Two of these slides, 800 a year, carry the fingers of a pneumatic gripper. Datum: centre of the housing's finger side; x outward, z into the housing, jaw closed. It opens 13 mm along +x.
- Housing slot: hard anodised T, 30 mm wide from z 11.5 to 26.5, neck 20.6 mm, ending at x 75.5.
- Wedge wing, 12 mm wide and 5 mm thick on a 5 mm web: its inner face passes x 16, z 15 and rises outward at 45 degrees. It pulls the jaw in and pushes it out, 1.2 kN along z.
- Cover over the middle: to x 21.5, z 1.5.
- Finger: seat at z -1.5, M6 at x 30.5 and 54.5, 10 mm sleeves 3 mm deep.
- Switch cam, adjustable from x 41 to 59: round, 9.8 mm, axis z 22.1, narrowing to 6.7 mm on top.
- Grip: 550 N outward, 176 mm below the seat.
- Grease must spread along the slide.

The grip's moment rules this part: 550 N x 0.197 m = 108 N m, which presses the flange against the slot with about 2.1 kN at each end of a 52 mm base. To get that base, the flange runs out to x 62; fully open it ends at 75, just inside the slot. Its outer end is rounded R1, since that edge bears.

Such edge loads need hard steel. The jaw is milled from 16MnCr5, with its slanted slot cut on an angle plate and broached. It is then case hardened and ground to fit its own housing.

The inner end follows the wedge at 45 degrees. Lips 4 mm thick hold the wing, and walls of (19.4 - 12.4) / 2 = 3.5 mm stand beside it. A step at z 2 clears the cover.

A keyhole slot in the top takes the cam. Grease grooves cross the flange every 12 mm, less than one full stroke, so at full travel each wipes into the next one's track.

CAD program (build123d, mm):

```python
"""Base jaw. The right jaw, closed."""

import math
from build123d import *

M6 = (6, 1, 5)
LEAD = 0.3  # lead-in chamfer of the sleeve seats
SLOT_W, SLOT_NECK = 30, 20.6
SLOT_LIP, SLOT_FLOOR = 11.5, 26.5
GUIDE_PLAY = 0.07  # 0.03 is left once the slot is hard anodised and lapped; each pair of jaws is ground to its gauged slot
JAW_NECK, JAW_EDGE = 19.4, 0.5
ROOT_R = 0.5  # in the loaded corners of hardened pieces
JAW_IN, JAW_PAD, JAW_OUT = 0.5, 22.5, 62
JAW_NOSE, JAW_NOSE_R = 1.5, 3  # blunts the flange where the slanted end meets its sliding face
JAW_END_R = 1  # rounds the outer end, on which the fingers' moment bears
JAW_FACE = -1.5  # the finger face stands out of the housing
JAW_STEP = 2  # the inner end runs under the red cover
JAW_W, JAW_LOW, JAW_TOP = SLOT_W - GUIDE_PLAY, SLOT_LIP + GUIDE_PLAY / 2, SLOT_FLOOR - GUIDE_PLAY / 2
JAW_SCREW_X, JAW_SCREW_PITCH = 54.5, 24
JAW_SCREWS = [(JAW_SCREW_X - JAW_SCREW_PITCH, 0), (JAW_SCREW_X, 0)]
JAW_THREAD = 13.5
GREASE_D, GREASE_DEPTH, FEEDER_DEPTH = 2.5, 0.5, 0.4
GREASE_X, GREASE_PITCH, FEEDER_Y = 18, 12, 10
GREASE_XS = [GREASE_X + n * GREASE_PITCH for n in range(4)]
GREASE_TOP, GREASE_LOW = (7, 13), (12, 16)  # from and to, across the flange's top and underside
CAM_MOUTH = 8
CAM_MOUTH_END, CAM_MOUTH_R, CAM_MOUTH_Z = 36.5, 3.5, 24
CAM_SLOT_D, CAM_SLOT_Z, CAM_SLOT_END = 10, 22, 38.5
WEDGE_ANGLE = 45  # between the wedge's wings and the z axis
WEDGE_Z = 15
WING_W = 12
WEB_W = 5
HOOK_X = 16  # where the closing face meets the wedge's underside
WING_T, LIP_T = 5, 4  # the wing, and the jaw's lips behind it
HOOK_PLAY = 0.04
HOOK_SLOT_W, HOOK_SLOT_NECK, HOOK_SLOT_R = WING_W + 0.4, WEB_W + 1.2, 1  # in the jaw
JAW_SLEEVE = (10, 6.6, 5.8)
JAW_SEAT = 3
UP = (0, 0, 1)
DOWN = (0, 0, -1)
ON = (Align.CENTER, Align.CENTER, Align.MIN)
UNDER = (Align.CENTER, Align.CENTER, Align.MAX)
SIN, COS = math.sin(math.radians(WEDGE_ANGLE)), math.cos(math.radians(WEDGE_ANGLE))


def level(spots, z):
    return [(x, y, z) for x, y in spots]


def hole(mouths, out, d, depth, lead=0.0, point=False):
    """Holes in a face that looks along out, with a chamfer at the mouth or a drill's point at the end."""
    with Locations(*[Plane(mouth, z_dir=out) for mouth in mouths]):
        Cylinder(d / 2, depth, align=UNDER, mode=Mode.SUBTRACT)
        if lead:
            Cone(d / 2, d / 2 + lead, lead, align=UNDER, mode=Mode.SUBTRACT)
        if point:
            with Locations((0, 0, -depth)):
                Cone(0, d / 2, 0.3 * d, align=UNDER, mode=Mode.SUBTRACT)


def drilled(thread, depth):
    """Depth of the tap drill under a blind thread."""
    return depth + 2.5 * thread[1]


def tapped(mouths, out, thread, depth):
    hole(mouths, out, thread[2], drilled(thread, depth), point=True)
    hole(mouths, out, thread[0], depth)


def slot_section(width, neck, low, lip, top):
    """The T of the guide, across and up."""
    half = [(neck / 2, low), (neck / 2, lip), (width / 2, lip), (width / 2, top)]
    return half + [(-y, z) for y, z in half[::-1]]


def grease_runs(top):
    """Start, end and depth of each grease groove in the flange's top or underside."""
    across, xs = (GREASE_TOP, GREASE_XS[1:]) if top else (GREASE_LOW, GREASE_XS)
    feeders = [((GREASE_X, side * FEEDER_Y), (xs[-1], side * FEEDER_Y), FEEDER_DEPTH) for side in (-1, 1) if top]
    return [((x, side * across[0]), (x, side * across[1]), GREASE_DEPTH) for side in (-1, 1) for x in xs] + feeders


def ball_groove(start, end):
    """The room of a round-bottomed grease groove between two points."""
    run = Vector(end) - Vector(start)
    with BuildPart() as groove:
        with BuildSketch(Plane(Vector(start) + run / 2, x_dir=run, z_dir=run.cross(Vector(UP)))):
            SlotCenterToCenter(run.length, GREASE_D)
            split(bisect_by=Plane.XZ)
        revolve(axis=Axis(start, run))
    return groove.part


def hook_plane(z):
    """The closing face of the right wing, for a wedge whose underside is at z: x runs up the slope, z points inward."""
    return Plane((HOOK_X, 0, z), x_dir=(SIN, 0, COS), z_dir=(-COS, 0, SIN))


def nose_end():
    """How far up the jaw's slanted end its flange is cut back."""
    return (JAW_LOW - WEDGE_Z - LIP_T * SIN) / COS + JAW_NOSE


hook = hook_plane(WEDGE_Z)
with BuildPart() as mouth:
    with BuildSketch(Plane.XY.offset(CAM_MOUTH_Z)):
        with Locations((CAM_MOUTH_END, 0)):
            RectangleRounded(JAW_OUT, CAM_MOUTH, CAM_MOUTH_R, align=(Align.MIN, Align.CENTER))
    extrude(amount=CAM_MOUTH)
    fillet(mouth.faces().sort_by(Axis.Z)[0].edges(), ROOT_R)
with BuildPart() as keyhole:
    with Locations(Plane.YZ.offset(CAM_SLOT_END) * Pos(0, CAM_SLOT_Z)):
        Cylinder(CAM_SLOT_D / 2, JAW_OUT, align=ON)
    fillet(keyhole.faces().sort_by(Axis.X)[0].edges(), ROOT_R)
grooves = [ball_groove((*start, face + out * (GREASE_D / 2 - depth)), (*end, face + out * (GREASE_D / 2 - depth)))
           for face, out in ((JAW_TOP, 1), (JAW_LOW, -1)) for start, end, depth in grease_runs(out > 0)]
with BuildPart() as jaw:
    with BuildSketch(Plane.YZ.offset(JAW_IN)) as section:
        Polygon(*slot_section(JAW_W, JAW_NECK, JAW_FACE, JAW_LOW, JAW_TOP), align=None)
        fillet([v for v in section.vertices() if abs(v.X) < SLOT_NECK / 2 and v.Y > 0], ROOT_R)
    extrude(amount=JAW_OUT - JAW_IN)
    fillet(jaw.faces().sort_by(Axis.X)[-1].edges().sort_by(Axis.Z)[1:], JAW_END_R)
    with BuildSketch(Plane.YZ):
        with Locations(*[(side * JAW_W / 2, z) for side in (-1, 1) for z in (JAW_LOW, JAW_TOP)]):
            RegularPolygon(JAW_EDGE, 4)
    extrude(amount=JAW_OUT, mode=Mode.SUBTRACT)
    with BuildSketch(Plane.XZ):
        with Locations((0, JAW_STEP - SLOT_LIP / 2)):
            RectangleRounded(2 * JAW_PAD, SLOT_LIP, ROOT_R)
    extrude(amount=SLOT_W / 2, both=True, mode=Mode.SUBTRACT)
    # Slanted end with the T-slot for the wedge's wing
    split(bisect_by=hook.offset(LIP_T), keep=Keep.BOTTOM)
    with BuildSketch(Plane(hook.offset(-WING_T / 2).origin, x_dir=hook.z_dir, z_dir=hook.x_dir)):
        RectangleRounded(WING_T + HOOK_PLAY, HOOK_SLOT_W, HOOK_SLOT_R)
        Rectangle(WING_T + LIP_T, HOOK_SLOT_NECK, align=(Align.MIN, Align.CENTER))
    extrude(amount=JAW_OUT, both=True, mode=Mode.SUBTRACT)
    with BuildSketch(hook.offset(LIP_T)):
        with Locations(*[(nose_end() - SLOT_W / 2, side * (JAW_NECK + ROOT_R + SLOT_W) / 2) for side in (-1, 1)]):
            RectangleRounded(SLOT_W, SLOT_W, JAW_NOSE_R)
    extrude(amount=-2 * JAW_NOSE, mode=Mode.SUBTRACT)
    tapped(level(JAW_SCREWS, JAW_FACE), DOWN, M6, JAW_THREAD)
    hole(level(JAW_SCREWS, JAW_FACE), DOWN, JAW_SLEEVE[0], JAW_SEAT, LEAD)
    # Slot of the switch cam, and the grease grooves
    for room in (mouth.part, keyhole.part, *grooves):
        add(room, mode=Mode.SUBTRACT)

result = jaw.part
```
